- Keeps dust and cleaning alcohol out from under a small camera cover that is screwed to a flat aluminium face.
- Datum: midway between the cover's two M3 screws, which stand at x ±25.5.
- The cover's hollow spans x ±26.4 and y -18.9 to 23.9, and passes inside both screws at a radius of 5.4 mm.
- Round the hollow runs a seat 2.4 mm wide and 0.8 mm deep.
- The cover's metal must come down on the face all round; two screws give the only clamping force.
- It is opened now and then to service the camera.
- Needed: 450 a year.

The seat is 0.8 mm deep and the cover must close metal to metal, so 1 mm sheet is squeezed by 0.2 mm, or 20 %. Two small screws can manage that on a narrow strip.

Nitrile suits a dusty shop with occasional alcohol. At 450 a year in one simple outline, laser-cutting from sheet needs no die.

The strip is 2.2 mm wide in the 2.4 mm seat. The 0.2 mm left at the outside lets it drop in without buckling. Rubber keeps its volume, so at 0.8 mm thick the strip spreads to about 2.2 × 1 / 0.8 = 2.75 mm: it fills that gap, and the other 0.35 mm bulges into the hollow, to which the seat is open.

It is one closed loop that bends inward round both screws. They stay outside the sealed room, so their clearance holes need no sealing of their own.

The part in build123d (millimetres):

```python
"""Pod gasket."""

from functools import cache
from build123d import *

TOOL_R = 3.5  # inside corners that a 6 mm cutter leaves
COVER_W = 60
COVER_TO = 72.5
COVER_RELIEF = 22.5
COVER_SCREW_X, COVER_SCREW_Y = 25.5, 45
COVER_WALL = 3.6
COVER_BOSS = 5.4
GASKET_T = 1
GASKET_W = 2.2


def pair(x, y):
    return [(-x, y), (x, y)]


@cache
def cover_room(wider=0.0):
    """The inside of a cover, which passes inside its screws; made wider, the gasket and its seat."""
    with BuildSketch() as s:
        with Locations((0, (COVER_RELIEF + COVER_TO) / 2 - COVER_SCREW_Y)):
            Rectangle(COVER_W - 2 * COVER_WALL, COVER_TO - COVER_RELIEF - 2 * COVER_WALL)
        with Locations(*pair(COVER_SCREW_X, 0)):
            Circle(COVER_BOSS, mode=Mode.SUBTRACT)
        fillet(s.vertices().filter_by(lambda v: abs(v.X) > COVER_SCREW_X), TOOL_R)
        if wider:
            offset(amount=wider)
    return s.sketch


@cache
def make_pod_gasket():
    with BuildPart() as p:
        with BuildSketch():
            add(cover_room(GASKET_W))
            add(cover_room(), mode=Mode.SUBTRACT)
        extrude(amount=GASKET_T)
    return p.part


result = make_pod_gasket()
```
